This is the driven link of a small delta robot that flies under a quadcopter. Datum: shoulder axis in the middle plane, x to the elbow, z up.

- Shoulder: the arm straddles a tongue, y = ±12, with bushes 9 mm across to y = ±14.7, then 6.5 mm to ±15.5. Two flanged bearings, 5 x 10 x 4 (flange 11.6 x 0.8), have outer faces at y = ±19.5. The arm slides on along x with its bearings in.
- Elbow at x = 125: a 6 mm cross shaft with end cones fills 28 mm along y.
- Drive link: M3 screw at (48, -18), from the side of -y. Its flanged bearing, 3 x 8 x 4 (flange 9.5), has the inner ring's near face at y = -14.
- Load: 5.4 N m about the shoulder, if the drive stalls at the low end of travel.
- End stop: two 10 mm rubber feet meet the underside at x = 23, y = ±6, z = -10.
- A 2.6 mm cable follows the underside at y = 8.
- Nine a year; as light as possible.

Low weight and a shape that joins a fork, a lug and a boss point to a hollow beam, sintered in PA12. The walls are 2.2 mm and the section narrows toward the elbow. Two 6 mm holes underneath let the powder out.

At the elbow, 5.4 N m is 43 N. By the drive lug that bends the beam with about 2 MPa, so stiffness sets its depth.

The fork's cheeks run from y = 13 to 19. A channel 9.4 mm high, open away from the elbow, lets them slide over the bushes with the bearings fitted. The bearing seats and the elbow's hole are reamed in one jig, 0.07 mm under size for a press fit, which keeps both axes parallel. Seats milled 0.3 mm deep then set the flanges' spacing.

The lug below ends at y = -13 and takes a headed threaded insert at (48, -18). The head, 5.5 mm across and 1 mm high, meets the bearing's inner ring at y = -14 and keeps its flange off the nylon. Two clips with 2 mm mouths hold the cable, which is pressed in from below.

CAD program (CadQuery, mm):

```python
"""Upper arm."""

import math
import cadquery as cq

INSERT_D = 4
INSERT_HOLE = 9
LEAD_IN = 0.3  # chamfer at the mouths of bores
ROCKER = (48, -18)
UPPER_L = 125
FORK_IN, FORK_OUT, FORK_R, FORK_DEPTH, ARM_WALL = 13, 19, 11.5, 15, 2.2
ARM_ROWS = [(0, 18.6, -11, 11), (22, 18.4, -10, 13), (46, 17.6, -7, 15), (70, 16.4, -3.5, 15), (92, 15, -2.5, 13), (110, 14, -4, 10), (UPPER_L, 13.4, -6.5, 6.5)]  # along, half width, belly, crown
ARM_OPENINGS, POWDER_HOLE = (78, 98), 6
LEAD_CLIPS, LEAD_CLIP, CLIP_MOUTH = [(x, 8, -5.5) for x in (82, 98)], (4, 6, 6), 2  # for the cable
ROCKER_R, ROCKER_FLANK = 7, 40
SHOULDER_BEARING = (5, 10, 4, 11.6, 0.8)  # MF105ZZ: bore, outside, width, flange, its thickness
NYLON_PRESS = 0.07
SPOT_FACE, BUSH_CHANNEL = (13, 0.3), 9.4  # the seats of the shoulder bearings' flanges; the way by which the fork slides over the bushes
SHOULDER_FACE = FORK_OUT - SPOT_FACE[1] + SHOULDER_BEARING[4]
BUSH_L = SHOULDER_FACE - SHOULDER_BEARING[2]
BOSS_R = 7
BOSS_HALF = 14
SHAFT_D = 6
BUS_LEAD = 2.6


def drill(d, depth, at, way):
    """The cutter of a hole whose mouth, at a point, looks that way."""
    return cq.Workplane(cq.Solid.makeCylinder(d / 2, depth, cq.Vector(at), cq.Vector(way) * -1))


def lead_in(d, at, way):
    return cq.Workplane(cq.Solid.makeCone(d / 2 + LEAD_IN, d / 2 - LEAD_IN, 2 * LEAD_IN, cq.Vector(at), cq.Vector(way) * -1))


def along_y(r, half, x=0):
    return cq.Workplane("XZ", origin=(x, 0, 0)).circle(r).extrude(half, both=True)


def arm_skin(rows, wall=0):
    sections = []
    for x, half, belly, crown in rows:
        section = (
            cq.Sketch()
            .rect(2 * (half - wall), crown - belly - 2 * wall)
            .vertices()
            .fillet(4.5 - wall)
            .reset()
            .wires()
            .val()
        )
        sections.append(section.moved(cq.Plane.named("YZ", (x, 0, (belly + crown) / 2)).location))
    return cq.Workplane(obj=cq.Solid.makeLoft(sections))


def make_upper_arm():
    """An arched box beam. Origin on the shoulder's axis, x toward the elbow."""
    flank = math.radians(ROCKER_FLANK)
    tip, root = ROCKER[1] - ROCKER_R / math.sin(flank), -3
    spread = (root - tip) * math.tan(flank)
    across, down = ROCKER_R * math.cos(flank), ROCKER[1] - ROCKER_R * math.sin(flank)

    arm = arm_skin(ARM_ROWS).cut(arm_skin(ARM_ROWS[1:-1], ARM_WALL))  # hollow
    arm = arm.union(along_y(FORK_R, FORK_OUT)).union(along_y(BOSS_R, BOSS_HALF, UPPER_L))
    lug = (  # the rocker's lug
        cq.Workplane("XZ")
        .moveTo(ROCKER[0] - spread, root)
        .lineTo(ROCKER[0] - across, down)
        .threePointArc((ROCKER[0], ROCKER[1] - ROCKER_R), (ROCKER[0] + across, down))
        .lineTo(ROCKER[0] + spread, root)
        .close()
        .extrude(FORK_IN, both=True)
    )
    arm = arm.union(lug)
    arm = arm.cut(cq.Workplane().box(2 * FORK_DEPTH, 2 * FORK_IN, 4 * FORK_R))
    arm = arm.cut(cq.Workplane(origin=(-FORK_R / 2, 0, 0)).box(FORK_R, 2 * (BUSH_L + 0.1), BUSH_CHANNEL))

    for side in (-1, 1):
        arm = arm.cut(drill(*SPOT_FACE, (0, side * FORK_OUT, 0), (0, side, 0)))
    for x, d, half in (
        (0, SHOULDER_BEARING[1] - NYLON_PRESS, FORK_OUT - SPOT_FACE[1]),
        (UPPER_L, SHAFT_D - NYLON_PRESS, BOSS_HALF),
    ):
        arm = arm.cut(along_y(d / 2, half, x))
        for side in (-1, 1):
            arm = arm.cut(lead_in(d, (x, side * half, 0), (0, side, 0)))

    mouth = (ROCKER[0], -FORK_IN, ROCKER[1])
    arm = arm.cut(drill(INSERT_D, INSERT_HOLE, mouth, (0, -1, 0))).cut(lead_in(INSERT_D, mouth, (0, -1, 0)))
    for x in ARM_OPENINGS:
        arm = arm.cut(drill(POWDER_HOLE, 10, (x, 0, -6), (0, 0, -1)))

    for x, y, z in LEAD_CLIPS:  # the lead is pressed in from below
        arm = arm.union(cq.Workplane(origin=(x, y, z + 0.5)).box(*LEAD_CLIP))
        arm = arm.cut(cq.Workplane("YZ", origin=(x, y, z)).circle(BUS_LEAD / 2 + 0.1).extrude(LEAD_CLIP[0] / 2, both=True))
        arm = arm.cut(cq.Workplane(origin=(x, y, z - LEAD_CLIP[2] / 2)).box(LEAD_CLIP[0], CLIP_MOUTH, LEAD_CLIP[2]))
    return arm


result = make_upper_arm()
```
